Cables leave a circuit board in a robot joint and dive into a turning tube, which twists them by half a turn each way. They need a fixed point just above the tube, so that neither twist nor a pull of 20 N reaches the plugs. The tube is Ø18 outside with a bore of Ø15, and ends level with the board's top.

Two M3 pillars stand 10 mm high on the board, at x = ±25.1 and y = -14.5 mm from the tube's axis. The bundle is two cores of 2.4 mm and a loom of 3.5 mm (1.6 and 3 mm in the last of the four joints), held by a cable tie 2.5 mm wide. Plugs up to 14 × 5 mm must still pass into the bore, one after the other, with the part in place. An arm has four such joints, so 800 a year.

A bar across the two pillars, with a tab bent down toward the tube, does the job in one piece of sheet. I take 5052-H32, 1.5 mm thick, because it bends well at a radius of its own thickness.

The tab's face stands 6 mm to one side of the tube's axis. That leaves 13.5 mm of the bore's 15 open, so a 5 mm thick plug passes across the middle. The tab drops 6.5 mm and so ends 3.5 mm above the turning tube.

A pull into the tube would slide a tie off a plain tab. This one ends in a head, 13 mm wide on a 10 mm tab, and the tie bears on it. The cables rub on the head's lower edge as they twist, and a sharp one would chafe their insulation. On their side it is rounded to 0.5 mm.

The bar is 10 mm wide. At 20 N in the middle of its 50 mm span it sees 20 × 50.2 / 4 / 3.75 = 67 MPa, about a third of what the sheet yields at.

CAD program (CadQuery, mm):

```python
"""Cable anchor large. A bar on two pillars over the board. The cables are tied to its tab where they enter the tube, and the tab's head holds the tie against their pull.
The origin lies on the tube's axis, level with the tops of the pillars, 10 mm above the board; z points away from the board."""

import math
import cadquery as cq

CLEARANCE = {2.5: 2.9, 3: 3.4, 4: 4.5, 5: 5.5, 8: 9}
LARGE = dict(m=3, pcd=58, anchor=(10, 10, -6))
ANCHOR_T, ANCHOR_TAB, ANCHOR_HEAD = 1.5, 6.5, 1.5  # the tab ends in a head, so high and so much wider on each side, that the tie bears on
PILLAR_START = 90


def polar(radius, degrees):
    return radius * math.cos(math.radians(degrees)), radius * math.sin(math.radians(degrees))


def circle_of(diameter, count, start=0):
    return [polar(diameter / 2, start + 360 * k / count) for k in range(count)]


(x, y), (width, waist, face), t = circle_of(LARGE["pcd"], 3, PILLAR_START)[2], LARGE["anchor"], ANCHOR_T

bar = (
    cq.Workplane("XY", origin=(0, y, 0))
    .slot2D(2 * x + width, width)
    .pushPoints([(x, 0), (-x, 0)])
    .circle(CLEARANCE[LARGE["m"]] / 2)
    .extrude(t)
)
tab = (
    cq.Workplane("YZ")
    .moveTo(y, 0)
    .lineTo(face - 2 * t, 0)
    .tangentArcPoint((face - t, -t), relative=False)
    .lineTo(face - t, -ANCHOR_TAB)
    .lineTo(face, -ANCHOR_TAB)
    .lineTo(face, -t)
    .tangentArcPoint((face - 2 * t, t), relative=False)
    .lineTo(y, t)
    .close()
    .extrude(waist / 2, both=True)
)
head = cq.Workplane("XY", origin=(0, face - t / 2, -ANCHOR_TAB)).box(
    waist + 2 * ANCHOR_HEAD, t, ANCHOR_HEAD, centered=(True, True, False)
)

anchor = bar.union(tab).union(head)
anchor = anchor.faces(">Y").edges("<Z").fillet(0.5)  # the cables rub on this edge as they twist

result = anchor
```
